Please close the back of a drone's wing box. The member stands between the upper and lower skins just ahead of the aileron, is glued to both along its whole length, and stops the box from racking.

Measure from the root's leading edge: x aft, y outboard from the aircraft's centre. The root rib's back is at y 106, and the aileron ends at y 1,092. The hinge line runs from x 262 at y 550 to x 293 at y 1,092, and a formed wall of the skins stands up to 2 mm ahead of it. The skins' inside surfaces are supplied.

The skins are formed ABS, bonded at about 20 °C and used from −10 to 40 °C. Twist at the root reaches 22 N m, and the box encloses about 7,000 mm² there. Two per aircraft, 400 a year.

Temperature settles the material. The web is almost a metre long and glued to ABS throughout. Plywood or carbon would hardly shrink, while the skins would draw in about 2.7 mm over 30 K and load the glue. ABS sheet moves with them.

Strength asks little: 22,000 / (2 × 7,000) is 1.6 N/mm of shear flow, or about 1 MPa in 1.5 mm sheet.

The web stands 8 mm ahead of the hinge line and parallel to it, which keeps it straight and clear of the formed wall. It is a flat laser-cut strip that tapers from about 17 mm deep at the root to 9 mm at the outer end. It starts 0.5 mm off the root rib and stops where the aileron does.

The part in CadQuery (millimetres):

```python
"""Rear web. Of ABS, so that it grows and shrinks with the skins.

Drawn in its own frame: x runs outboard along the web from the brief's x 228.4, y 103; y is its thickness, about the middle; z is up from the wing's chord plane.
"""

import math
import cadquery as cq

PLY = 3
ROOT_Y = 103
HALF_SPAN = 1250
WING_WALL = {1: 0.93, -1: 1.03}
WING_BOND = 0.19
RIB_WALL = {side: wall + WING_BOND for side, wall in WING_WALL.items()}
WING = [
    (ROOT_Y, 0, 304, 1),
    (415, 31, 311, 1),
    (700, 68, 317, 1),
    (900, 104, 322, 1),
    (1090, 159, 326, 1),
    (1188, 204, 332, 1),
    (1232, 246, 336, 0.9),
    (HALF_SPAN, 289, 337, 0.5),
]
UPPER_CURVE = (0.2, 0.2, -0.19)  # the section's shape terms, 12.5% thick
LOWER_CURVE = (0.13, -0.2, 0.11)
TRAILING_EDGE = 0.7  # each skin's share of the edge
AILERON_Y = (550, 1092)
AILERON_X = (262, 293)
REAR_WEB_T = 1.5
WEB_AHEAD = 8  # of the hinge line


def even(rows, count, sizes):
    """Rows at even steps, on curves that pass through the given ones and never overshoot them."""
    steps = [math.hypot(b[0] - a[0], max(abs(b[i] - a[i]) for i in sizes)) for a, b in zip(rows, rows[1:])]
    rates = [[(v - u) / h for u, v in zip(a, b)] for a, b, h in zip(rows, rows[1:], steps)]
    slopes = [rates[0], *([2 * p * q / (p + q) if p * q > 0 else 0 for p, q in zip(a, b)] for a, b in zip(rates, rates[1:])), rates[-1]]
    out = []
    for i in range(count):
        s, k = i * sum(steps) / (count - 1), 0
        while k < len(steps) - 1 and s > steps[k]:
            s, k = s - steps[k], k + 1
        t, h = s / steps[k], steps[k]
        out.append(tuple((1 + 2 * t) * (1 - t) ** 2 * a + t * (1 - t) ** 2 * h * p + t * t * (3 - 2 * t) * b + t * t * (t - 1) * h * q
                         for a, b, p, q in zip(rows[k], rows[k + 1], slopes[k], slopes[k + 1])))
    return out


def between(rows, at):
    """The row at a place between two of the given ones."""
    k = min(max(sum(r[0] <= at for r in rows), 1), len(rows) - 1)
    t = (at - rows[k - 1][0]) / (rows[k][0] - rows[k - 1][0])
    return tuple(a + t * (b - a) for a, b in zip(rows[k - 1], rows[k]))


def ordinate(curve, u):
    """Height of a wing section over its chord, for a chord of one."""
    return math.sqrt(u) * (1 - u) * (curve[0] + curve[1] * u + curve[2] * u * u)


CURVES = {1: UPPER_CURVE, -1: LOWER_CURVE}
WING_ROWS = even(WING, 200, (1, 2))


def wing_height(side, x, y, wall=0.0):
    """z of the upper (1) or lower (-1) surface, or of one that lies a wall further in."""
    _, start, end, factor = between(WING_ROWS, y)
    high = lambda u: (end - start) * factor * ordinate(CURVES[side], u) + TRAILING_EDGE * u
    u = (x - start) / (end - start)
    return side * (high(u) - wall * math.hypot(1, (high(u) - high(u - 1e-4)) / (1e-4 * (end - start))))


HINGE_SWEEP = math.degrees(math.atan2(AILERON_X[1] - AILERON_X[0], AILERON_Y[1] - AILERON_Y[0]))


def web_x(y):
    return AILERON_X[0] - WEB_AHEAD + (y - AILERON_Y[0]) * math.tan(math.radians(HINGE_SWEEP))


def strip(sweep_angle, y1, top, bottom, gap):
    """The side view of a swept spanwise member, from a gap behind the root rib to y1."""
    y0 = ROOT_Y + PLY + gap
    ys = [y0 + (y1 - y0) * k / 24 for k in range(25)]
    tops, bottoms = ([((y - ROOT_Y) / math.cos(math.radians(sweep_angle)), edge(y)) for y in ys] for edge in (top, bottom))
    steps = list(range(len(ys)))
    return (
        cq.Workplane("XZ")
        .moveTo(*tops[0])
        .spline(tops[1:], parameters=steps, includeCurrent=True)
        .lineTo(*bottoms[-1])
        .spline(bottoms[-2::-1], parameters=steps, includeCurrent=True)
        .close()
    )


web = strip(
    HINGE_SWEEP,
    AILERON_Y[1],
    *(lambda y, side=side: wing_height(side, web_x(y) + REAR_WEB_T / 2, y, RIB_WALL[side]) for side in (1, -1)),
    gap=0.5,
).extrude(REAR_WEB_T / 2, both=True)

result = web
```
